Between the motor and the greased gears of a robot joint stands a fixed wall that also holds the rotor's front bearing, and it has to keep grease out of the motor. Taking its seat on a 46.5 mm ledge in the 47.5 mm case bore as zero and forward as positive, a ring gear of 47.5 mm outside clamps it at 2.4 mm; the 19 x 5 mm bearing starts at -6.8 mm, with 1.2 mm of spring and shim in front, then an 11 x 15 x 2 mm shaft seal at -0.4 mm. The windings end at -1 mm outside 37.4 mm diameter, a rotor rim of 26.4 mm bore surrounds the bearing, and in front a turning ring of 18 mm bore and 37.6 mm reach comes back to 1.35 mm, and planets reaching 44.5 mm diameter to 2.55 mm. The spring presses with 25 N; build 1,500 a year.

Loads are small and space is not, so I choose 6061-T6, turned from bar. Bearing seat, seal seat, rim and O-ring groove come from one chucking and share an axis.

The floor between hub and rim is 0.9 mm thick. That leaves 0.45 mm to the turning ring at its nearest and 1 mm to the windings. The hub is 22 mm outside, 2.2 mm clear of the rotor rim.

The seal stands in a 17 mm boss that fits inside the turning ring's 18 mm bore. A 0.5 mm wall in front stops the seal and shields it from the gears.

At the rim, a groove with a 45.9 mm root squeezes a 1 mm O-ring to 0.8 mm. Only the rim outside 44.8 mm meets the ring gear; within that it is sunk 0.3 mm, clear of the planets.

The part in CadQuery (millimetres):

```python
"""Partition. z = 0 of the solid is the hub's rear end, 6.8 mm behind the seat on the ledge; +Z is forward.

Stations (_Z) are heights over the actuator's rear face, and put that seat at 32.
"""

import cadquery as cq

LEAD_IN = 0.3
EDGE = 0.2
SLIP = 0.02  # comes off a pilot's diameter
BEARING_SLIP = 0.01
RING_Z = 34.4
PARTITION_D, PARTITION_Z, PARTITION_T, PARTITION_RIM_D, PARTITION_HUB_D = 47.5, 32, 0.9, 41, 22
PARTITION_LAND_D = 44.8  # the ring gear stands outside this; within it the rim is sunk clear of the floating first planets
ORING_ROOT_D = 45.9
ORING_GROOVE_W = 1.3
ORING_Z = (PARTITION_Z + RING_Z) / 2
SEAL_OD = 15
SEAL_W = 2
SEAL_Z = 31.6
SEAL_BOSS_D, SEAL_STOP_D, SEAL_STOP_T = 17, 12, 0.5  # a wall between the seal and the gears
FRONT_BEARING, FRONT_BEARING_Z = (10, 19, 5), 25.2  # 6800
WAVE_H = 1
WAVE_Z = FRONT_BEARING_Z + FRONT_BEARING[2]
SPRING_SHIM = (13, 19, 0.2)  # keeps the wave washer off the aluminium and sets its height
SPRING_SEAT_Z = WAVE_Z + WAVE_H + SPRING_SHIM[2]
PARTITION = [
    (FRONT_BEARING[1] + BEARING_SLIP, FRONT_BEARING_Z, LEAD_IN), (PARTITION_HUB_D, FRONT_BEARING_Z, EDGE), (PARTITION_HUB_D, PARTITION_Z, -0.5),
    (PARTITION_D - SLIP, PARTITION_Z, 0.15), (PARTITION_D - SLIP, ORING_Z - ORING_GROOVE_W / 2), (ORING_ROOT_D, ORING_Z - ORING_GROOVE_W / 2),
    (ORING_ROOT_D, ORING_Z + ORING_GROOVE_W / 2), (PARTITION_D - SLIP, ORING_Z + ORING_GROOVE_W / 2), (PARTITION_D - SLIP, RING_Z),
    (PARTITION_LAND_D, RING_Z), (PARTITION_LAND_D, SEAL_Z + SEAL_W + SEAL_STOP_T), (SEAL_STOP_D, SEAL_Z + SEAL_W + SEAL_STOP_T), (SEAL_STOP_D, SEAL_Z + SEAL_W),
    (SEAL_OD, SEAL_Z + SEAL_W), (SEAL_OD, SPRING_SEAT_Z, LEAD_IN), (FRONT_BEARING[1] + BEARING_SLIP, SPRING_SEAT_Z)]


def section(corners):
    """Half section of a turned piece, on Plane.XZ."""
    origin = min(corner[1] for corner in corners)
    points = [(corner[0] / 2, corner[1] - origin) for corner in corners]
    sketch = cq.Sketch().polygon(points + points[:1])
    for d, z, size in (corner for corner in corners if len(corner) == 3):
        sketch.reset().vertices(cq.selectors.NearestToPointSelector((d / 2, z - origin, 0)))
        sketch = sketch.chamfer(size) if size > 0 else sketch.fillet(-size)
    return cq.Workplane("XZ").placeSketch(sketch.reset())


partition = section(PARTITION).revolve(360, (0, 0, 0), (0, 1, 0))
rim_recess = (  # room for the carrier ring
    cq.Workplane("XY", origin=(0, 0, PARTITION_Z + PARTITION_T - FRONT_BEARING_Z))
    .circle(PARTITION_RIM_D / 2)
    .circle(SEAL_BOSS_D / 2)
    .extrude(RING_Z - PARTITION_Z)
)

result = partition.cut(rim_recess)
```
